A robot arm's shoulder and elbow each turn on a thin crossed-roller bearing with a split outer ring. Something must clamp that ring in the housing and carry the joint's lip seal.

- Datum: the housing's face, 100 mm across, is 0; heights run outward.
- Bearing: 86 mm outside diameter; its outer ring stands 2 mm proud.
- Housing: twelve M3 threads on a 92 mm circle.
- A gasket, 1 mm thick when squeezed, lies on the housing.
- Seal: 75 x 83 x 5 mm. It runs on a 75 mm sleeve that turns.
- The next link's face turns past at 8.5.
- Load: up to 82 N m tilts the bearing.
- IP66. 120 a year.

The clamping force has to go into the bearing, not into the housing. An inner shoulder therefore lands on the bearing's outer ring at height 2, while only the soft gasket lies under the rim. The screws then close the split ring whatever the tolerances are.

A skirt of 86 mm bore reaches 1 mm down over the bearing and centres the piece. Above the shoulder, a web 1 mm thick separates the bearing from the seal, which is pressed into an 83 mm seat, 5 mm deep. The top ends at 8, half a millimetre short of the turning link.

Twelve countersunk M3 screws share the tilting load: the worst one sees about 4 x 82,000 / (12 x 92) = 300 N. Sunk heads stay clear of the link.

It is turned from 6061-T6 tube, which wastes little for a ring, then drilled in a jig.

CAD program (CadQuery, mm):

```python
"""Bearing ring. z is counted from inside the joint: the housing's face, 0 in the brief, lies at z = 32.5."""

import cadquery as cq

CLEARANCE = {2: 2.2, 2.5: 2.9, 3: 3.4, 4: 4.5, 5: 5.5, 6: 6.6}
SUNK_HEAD = 2.24  # ISO 10642 head, in thread diameters
GASKET_T = 1
RING_D = 86
SLEW_BEARING, SLEW_Z, SLEW_SEAL = (70, 86, 8), 26.5, (75, 83, 5)  # crossed rollers: 9.8 kN and 375 N m static
COLLAR_Z = (8, 32.5)
GEARED_FACE_Z = 41
BEARING_RING_Z = COLLAR_Z[1] + GASKET_T  # the ring lands on the bearing's split outer ring and clamps it; only a gasket lies between it and the housing
SHOULDER_D = 100
COVER_SCREW_RIM = 4

SLEW_TOP_Z = SLEW_Z + SLEW_BEARING[2]
BEARING_RING_TOP = GEARED_FACE_Z - 0.5
SLEW_SEAL_Z = BEARING_RING_TOP - SLEW_SEAL[2]
BEARING_RING_PROFILE = [
    (RING_D / 2, BEARING_RING_Z),
    (SHOULDER_D / 2, BEARING_RING_Z),
    (SHOULDER_D / 2, BEARING_RING_TOP),
    (SLEW_SEAL[1] / 2, BEARING_RING_TOP),
    (SLEW_SEAL[1] / 2, SLEW_SEAL_Z),
    (79.5 / 2, SLEW_SEAL_Z),
    (79.5 / 2, SLEW_TOP_Z),
    (RING_D / 2, SLEW_TOP_Z),
]

ring = (
    cq.Workplane("XZ")
    .polyline(BEARING_RING_PROFILE)
    .close()
    .revolve(360, (0, 0, 0), (0, 1, 0))
    .faces("<Z or >Z")
    .edges()
    .chamfer(0.3)
)

ring = (
    ring.faces(">Z")
    .workplane(origin=(0, 0, BEARING_RING_TOP))
    .polarArray(SHOULDER_D / 2 - COVER_SCREW_RIM, 15, 360, 12)
    .cskHole(CLEARANCE[3], SUNK_HEAD * 3, 90)
)

result = ring
```
